Two gear motors lie in a sealed box with no air exchange. Each needs a path for its heat to the water-cooled flange at the top of the pump motor between them. Design that path; 3,000 a year.

Measure from the pump motor's upright axis. Its body is 56 across, below a 60 mm square flange. M4 screws pass up through that flange at 24.75 mm either way from the axis, and your part is clamped under it by two of them. The gear motor's can is 42 across and lies along x, from 65 to 132. Its top is 7 mm below the flange's underside. A soft pad, 56 x 24 and 3 thick, bridges the last gap and wants pressing by about a third. Plan on 15 W, with no more than 30 K lost between pad and flange.

With the pad pressed to about 2 mm, 5 mm of the 7 remain for metal, so a flat 5 mm plate fills the height and needs no bend. Aluminium 5052 conducts well and is cut by laser.

The plate is 72 wide where the flange clamps it and tapers to 32 at its tip, 128 from the axis, because all the heat has to pass the wide end and only some of it starts at the tip. Over 68 mm, at a mean width of about 59, 15 W cost 15 x 68 / (0.138 x 5 x 59) = 25 K.

A 57 mm cut-out, open at the end, lets the plate straddle the pump motor's body. The two arms beside it carry the 4.5 holes for the flange's own screws, so no further fastenings are needed.

The model, in CadQuery:

```python
"""Heat spreader. Clamped under the pump motor's flange, it presses a gap pad on a gear motor and leads that motor's heat to the cooling flange."""

import math
import cadquery as cq

CLEAR = {2.9: 3.2, 3: 3.4, 3.5: 3.9, 4: 4.5, 4.2: 4.6, 4.8: 5.2, 5: 5.5, 6: 6.6}
PUMP_FLANGE = 60
PUMP_PCD = 70
PUMP_BODY = (56, 95)
SPREADER_T = 5
SPREADER_X = (12, 128)
SPREADER_W = (72, 32)


def polar(r, angle, about=(0, 0)):
    return about[0] + r * math.cos(math.radians(angle)), about[1] + r * math.sin(math.radians(angle))


PUMP_SCREWS = [polar(PUMP_PCD / 2, 45 + 90 * k) for k in range(4)]

(root, tip), (wide, narrow) = SPREADER_X, SPREADER_W
half = [(root, wide / 2), (PUMP_FLANGE * 2 / 3, wide / 2), (tip, narrow / 2)]
spreader = (
    cq.Workplane("XY")
    .polyline(half + [(x, -y) for x, y in half[::-1]])
    .close()
    .extrude(SPREADER_T)
)
spreader = spreader.edges("|Z exc (<X or >X)").fillet(10)
spreader = spreader.edges("|Z and <X").fillet(2)
spreader = spreader.edges("|Z and >X").fillet(4)

spreader = spreader.cut(cq.Workplane("XY").circle((PUMP_BODY[0] + 1) / 2).extrude(SPREADER_T))
spreader = spreader.cut(
    cq.Workplane("XY")
    .pushPoints([at for at in PUMP_SCREWS if at[0] > 0])
    .circle(CLEAR[4] / 2)
    .extrude(SPREADER_T)
)

result = spreader
```
